This is the piston of a 10 µl syringe, and its fit in the glass is the only moving seal. From the zero line, where its tip stops against a flat needle end with 1 N, a parallel bore of 0.486 ±0.001 mm, sorted in 0.001 mm steps, runs back 73.1 mm; a push button's front face lies at 88.1 mm and the floor of its hole, which the wire must reach, at 89.1 mm, with a 0.8 mm tube crimped round the wire from 77.4 mm to its end. It is drawn back 54.1 mm and then pushed with up to 0.2 N against 6.3 bar, in water or solvents, and is often pulled out and refitted. The shop needs 50,000 a year, cannot grind rounds below 0.6 mm and cannot fit pairs by hand.

A diametral play of 0.003 mm lets a liquid film seal and lubricate, so the wire is 0.483 mm across. It is stocked 0.001 mm to each side as well, so every sorted bore gets its grade without hand fitting. One diameter runs the full 89.1 mm, which lets the wire be bought straightened and ground.

Stainless spring steel 301 resists the samples and springs back from small bends. Drawn back, 69 mm stands free between bore and button. With the button free to sway it buckles at 2.47 × 508 / 69² = 0.26 N, above the 0.2 N push, though a skewed thumb can still bend it.

The wire is cut, ground square at the tip to meet the needle flat, lapped and passivated. Lapping leaves a 0.05 mm edge radius, which helps the tip into the bore without scraping the glass.

The part in OpenSCAD (millimetres):

```openscad
// Plunger wire.

$fn = 96;

BORE_D = 0.486;  // shrunk on a mandrel to ±0.001: with its wire it delivers 9.93 to 10.02 µl over the stroke
PLAY = 0.003;  // ±0.001: each gauged bore gets a wire of its grade, and a liquid film seals the rest
WIRE_D = BORE_D - PLAY;
WIRE_TIP_R = 0.05;
BUTTON_AT = 88.1;
BUTTON_HOLE_DEPTH = 1;
WIRE_L = BUTTON_AT + BUTTON_HOLE_DEPTH;

module wire() {
    rotate_extrude()
        polygon(concat(
            [[0, 0]],
            [for (i = [0 : 12])
                let (a = -90 + i * 90 / 12)
                [WIRE_D / 2 - WIRE_TIP_R + WIRE_TIP_R * cos(a),
                 WIRE_TIP_R + WIRE_TIP_R * sin(a)]],
            [[WIRE_D / 2, WIRE_L], [0, WIRE_L]]
        ));
}

wire();
```
